A lifting mast has a drive shaft across its foot. At each end the shaft runs in a flange bearing unit, bolted to the outside of a column whose web is only 3.42 mm mild steel sheet. This part backs up the web from inside.

- Datum: the shaft's axis. Shaft 38.1 mm; the web's hole for it is 46 mm.
- Bearing unit: 130 mm square, four M12 bolts on a 102 mm square, with their nuts inside the column.
- Load: up to 6 kN across the shaft in any direction, acting 27 mm outside the web.
- Room: column flanges 176 mm to each side, column foot 105 mm below, a moving chain 64 mm inside the web.
- Damp, dusty hall; the column is painted after welding.
- 80 a year.

The load stands 27 mm off the web, so it tries to tilt the bearing with 6 kN x 27 mm = 160 N m. Sheet of 3.42 would flex under that. A flat plate of 9.53 is (9.53 / 3.42)³ = 22 times as stiff in bending, and it gives the nuts a firm seat.

It is laser-cut from S235, which welds to the web and takes the same paint. Nothing needs machining: the 46 hole matches the web's and clears the shaft by 4 all round, and the four 13.5 holes are normal clearance for M12.

At 160 square it reaches 15 past the bearing unit on every side. That spreads the load into more of the web and leaves 29 from each bolt to the edge, room for a nut, a socket and the weld. It stays 25 above the column's foot, and plate, nuts and bolt ends take about 24 of the 64 in front of the chain.

CAD program (OpenSCAD, mm):

```openscad
// Bearing backer. Inside the web: it stiffens the seat of a flange unit

$fn = 96;

T10 = 9.53;
CLEAR_12 = 13.5;
SHAFT_HOLE = 46;
FLANGE_SQUARE = 130;
FLANGE_HOLES = [for (x = [-51, 51], y = [-51, 51]) [x, y]];
eps = 0.01;

module oblong(width, height, radius = 2) {
    offset(r = radius)
        square([width - 2 * radius, height - 2 * radius], center = true);
}

// Holes along z through the plate.
module pierce(spots, d) {
    for (p = spots)
        translate([p[0], p[1], -eps])
            cylinder(d = d, h = T10 + 2 * eps);
}

difference() {
    linear_extrude(height = T10)
        oblong(FLANGE_SQUARE + 30, FLANGE_SQUARE + 30, 8);
    pierce([[0, 0]], SHAFT_HOLE);
    pierce(FLANGE_HOLES, CLEAR_12);
}
```
